- Lies between a drone's motor and the pod that holds its speed controller, and shuts the pod. Datum: the rotor's axis at the pod's rim; x outward along the arm, z up.
- Pod's rim: x −94 to 45, |y| up to 29.
- Motor base on top, 86 mm across and widening to 98. Four M4 screws at x ±24, y ±24.5 pass from pod to motor, as do 4 mm dowels at (8, 22) and (−8, −22).
- The motor's plug, 19 mm across, passes at (−31, 0) in a sealing ring 21.2 mm outside and 3 mm thick.
- The spinning rotor, radius 52, begins at z 14.
- The arm's leads bend upward at x −89 to −61, |y| up to 19, and want 7 mm above the rim.
- M3 threads in the pod at x −76, |y| 24.
- Thrust of 216 N and 10 N m of torque pass through. 1,800 a year.

The motor is clamped through this lid, so it must not creep, or the screws lose their grip. That rules out plastic. I mill it from 6061-T6.

Under the motor it is a flat 3 mm plate, as thick as the sealing ring. Its outline is the pod's, 139 × 58 mm. The screw holes are 4.5 mm and the dowel holes 4.1 mm, so the dowels align motor and pod and the lid just follows. The plug's hole is 21 mm, a little under the ring, which grips it.

The leads need height only at the inner end. There the lid grows to 10 mm, with a pocket of 28 × 38 mm milled 8 mm deep from below and 2 mm of roof left. This hood stops at x −58, outside the rotor's radius. The pocket leaves 10 mm of metal along each side, and the two M3 screws pass through that.

The part in CadQuery (millimetres):

```python
"""Pod lid."""

import cadquery as cq

SIDES = (1, -1)
CLEAR = {3: 3.4, 4: 4.5, 5: 5.5, 10: 10.5}
POD_SPAN = (-94, 45)
POD_W = 58
POCKET_SPAN = (-89, 40)
POCKET_W = 38
DOWEL = (4, 8, -24.5)  # only the first figure counts here: the dowels' diameter
DRIVE_DOWELS = [(8, 22), (-8, -22)]
POD_SCREWS = (24, 24.5)
LID_T, HOOD_END, HOOD_H, HOOD_SCREW = 3, -58, 7, (-76, 24)
LID_BUSH_D = 21
PHASE_HOLE = (-31, 0)


def corners(x, y):
    return [(a * x, b * y) for a in SIDES for b in SIDES]


def rounded(length, width, radius, height, x):
    return (
        cq.Workplane("XY", origin=(x, 0, 0))
        .rect(length, width)
        .extrude(height)
        .edges("|Z")
        .fillet(radius)
    )


HOOD_POINTS = [(HOOD_SCREW[0], side * HOOD_SCREW[1]) for side in SIDES]


def hood_room():
    return rounded(HOOD_END - POCKET_SPAN[0] - 3, POCKET_W, 6, HOOD_H + 1, (HOOD_END + POCKET_SPAN[0] - 3) / 2)


def make_pod_lid():
    lid = rounded(POD_SPAN[1] - POD_SPAN[0], POD_W, 2, LID_T + HOOD_H, sum(POD_SPAN) / 2)
    above_plate = cq.Workplane("XY", origin=(HOOD_END, -POD_W, LID_T)).box(
        POD_SPAN[1] - HOOD_END, 2 * POD_W, HOOD_H, centered=False
    )
    return (
        lid.cut(above_plate)
        .cut(hood_room())
        .copyWorkplane(cq.Workplane("XY", origin=(0, 0, LID_T + HOOD_H)))
        .pushPoints(corners(*POD_SCREWS))
        .hole(CLEAR[4])
        .pushPoints([PHASE_HOLE])
        .hole(LID_BUSH_D)
        .pushPoints(HOOD_POINTS)
        .hole(CLEAR[3])
        .pushPoints(DRIVE_DOWELS)
        .hole(DOWEL[0] + 0.1)
    )


result = make_pod_lid()
```
